- Seals the cover over a belt drive in a robot's wrist. Two per robot, 600 a year.
- Datum: the tilt axis on the wrist's flat side; x forward.
- The cover's foot follows a string round two circles: radius 65 mm at x 0 and radius 50 mm at x −140.
- Its hollow follows radii of 47 and 38 mm about the same centres.
- On one of the two sides, the wrist's face has a Ø108 mm opening round the tilt axis.
- Seven M4 screws: (0, ±59.5), (−54, ±53), (−108, ±47.5) and (−184.5, 0) mm.
- Each screw has a steel spacer, Ø6 × 1.6 mm, so that it clamps through metal.
- IP67, with traces of grease inside.

The spacers stop the cover at 1.6 mm, so the sheet's thickness sets the squeeze. With 2 mm it is 0.4 / 2 = 20%, whatever torque the fitter uses. NBR stands the grease.

The outline and the window follow the cover's foot. The seven holes are 6.5 mm, not screw size, so that they drop over the spacers.

The seal that counts is the unbroken band inside the holes, since water can come in along a screw. It narrows to 3.2 mm at the single screw at the rear. On the side with the large opening, only 2.2 mm of it has metal beneath at the two screws beside the tilt axis. Those are the places to watch in the immersion test.

It is one flat piece, stamped from sheet with a rule die. Being symmetrical about x, it fits either side of the wrist.

The model, in CadQuery:

```python
"""Cover gasket."""

import math
import cadquery as cq

WASHERS = {4: (4.3, 6, 1.6), 5: (5.3, 10, 1.6), 6: (6.4, 12, 1.6)}  # two spacers, and ISO 7089
GASKET = 2  # NBR sheet; a washer in each hole stops the squeeze at 20%


def polar(r, angle):
    return r * math.cos(math.radians(angle)), r * math.sin(math.radians(angle))


CROSS_X = -140  # the cross shafts: a 405 mm belt on two pulleys of 24 teeth and an idler
COVER_OUTLINE = [(0, 0, 65), (CROSS_X, 0, 50)]
COVER_ROOM = [(0, 0, 47), (CROSS_X, 0, 38)]
COVER_NOSE = CROSS_X - 44.5
COVER_SPOTS = [(x, side * y) for x, y in ((0, 59.5), (-54, 53), (-108, 47.5)) for side in (1, -1)] + [(COVER_NOSE, 0)]


def string_ways(circles):
    """The angle at which a string leaves each circle (x, y, r) for the next, anticlockwise."""
    return [math.degrees(math.atan2(b[1] - a[1], b[0] - a[0]) - math.acos((a[2] - b[2]) / math.dist(a[:2], b[:2]))) for a, b in zip(circles, circles[1:] + circles[:1])]


def hull(circles):
    """The outline that a string takes round circles; one of negative radius presses it in from outside."""
    ways = string_ways(circles)

    def on(c, angle):
        x, y = polar(c[2], angle)
        return c[0] + x, c[1] + y

    outline = cq.Workplane("XY").moveTo(*on(circles[0], ways[-1]))
    for k, (c, following) in enumerate(zip(circles, circles[1:] + circles[:1])):
        sweep = (ways[k] - ways[k - 1]) % math.copysign(360, c[2])
        outline = outline.threePointArc(on(c, ways[k] - sweep / 2), on(c, ways[k])).lineTo(*on(following, ways[k]))
    return outline.close()


def pierce(sheet, holes, thickness):
    """Round holes (x, y, d) through a sheet."""
    for x, y, d in holes:
        sheet = sheet.cut(cq.Workplane("XY", origin=(x, y, -1)).circle(d / 2).extrude(thickness + 2))
    return sheet


def gasket_sizes(size, outline, screws, window):
    """Thickness, outline, holes and window. Each hole takes a washer, so that the screws clamp through metal."""
    return GASKET, outline, [(x, y, WASHERS[size][1] + 0.5) for x, y in screws], window


COVER_GASKET = gasket_sizes(4, COVER_OUTLINE, COVER_SPOTS, COVER_ROOM)


def gasket(thickness, outline, holes, window):
    seal = hull(outline).extrude(thickness).cut(hull(window).extrude(thickness))
    return pierce(seal, holes, thickness)


result = gasket(*COVER_GASKET)
```
